Two quadcopter arms meet at the centre line of the body, resting on a deck plate. This part lies across both roots and holds them down.

From the craft's centre (x forward, y left, mm), four M3 screws come up through the roots at (24.7, ±17.1) and (27.7, ±5.3), and stand 5 mm above them. Only their heads, under the deck, can be reached once the craft is built. Flight boards reach out to x = 18, and the part may extend to x = 40 and y = ±26, but not within 46 mm of the ducts' axes at (50, ±64.4), where the ducts and their foam stand.

When someone presses on a duct, that arm's root pries upward, with about 110 N at its inner screw and 45 N at the outer. Arms are changed often. Make it for 6,000 a year.

Since only the screw heads can be reached, the threads have to stay with the bar. It has four 4.2 mm holes for M3 press nuts with knurled shanks. The nuts go in from above, so their flanges bear on the top face and the prying load pulls them tighter into the bar.

The bar is 3 mm phenolic laminate, routed in one set-up. With a 1.5 mm nut flange on top, the 5 mm of screw fills the thread and shows half a millimetre.

In plan it is 8.7 mm wide at the middle, which leaves about 2.2 mm beside the inner holes. The ends broaden to cover the roots where the arms leave the body, out to about 23 mm each side. Its rounded inner corners stop near x = 19, clear of the boards.

The part in build123d (millimetres):

```python
"""Clamp bar."""

from build123d import *

CLAMP_T = 3
CORNER_R = 1.1  # inside corners, for a 2 mm router bit
NUT_HOLE = 4.2
ROOT_SCREWS = [(24.7, 17.1), (27.7, 5.3)]
ROOT_IN, ROOT_OUT = 23.3, 32
ROOT_KNEE = (ROOT_IN, 12, 2)
CLAMP_HALF = [ROOT_KNEE, (18.5, 18.3, 2.5), (22.3, 23.6, 2), (ROOT_OUT, 20.6, 2)]


def mirrored(points):
    """Each point, and its twin on the right side."""
    return [(x, side * y) for x, y in points for side in (1, -1)]


def whole(half):
    """Both sides of a symmetric outline."""
    return half + [(x, -y, r) for x, y, r in reversed(half) if y]


def profile(corners):
    """The face within rounded corners."""
    with BuildSketch(mode=Mode.PRIVATE) as sketch:
        with BuildLine():
            FilletPolyline([c[:2] for c in corners], radius=[c[2] if len(c) > 2 else CORNER_R for c in corners], close=True)
        make_face()
    return sketch.sketch


with BuildPart() as bar:
    with BuildSketch():
        add(profile(whole(CLAMP_HALF)))
    extrude(amount=CLAMP_T)
    with Locations(mirrored(ROOT_SCREWS)):
        Hole(NUT_HOLE / 2)

result = bar.part
```
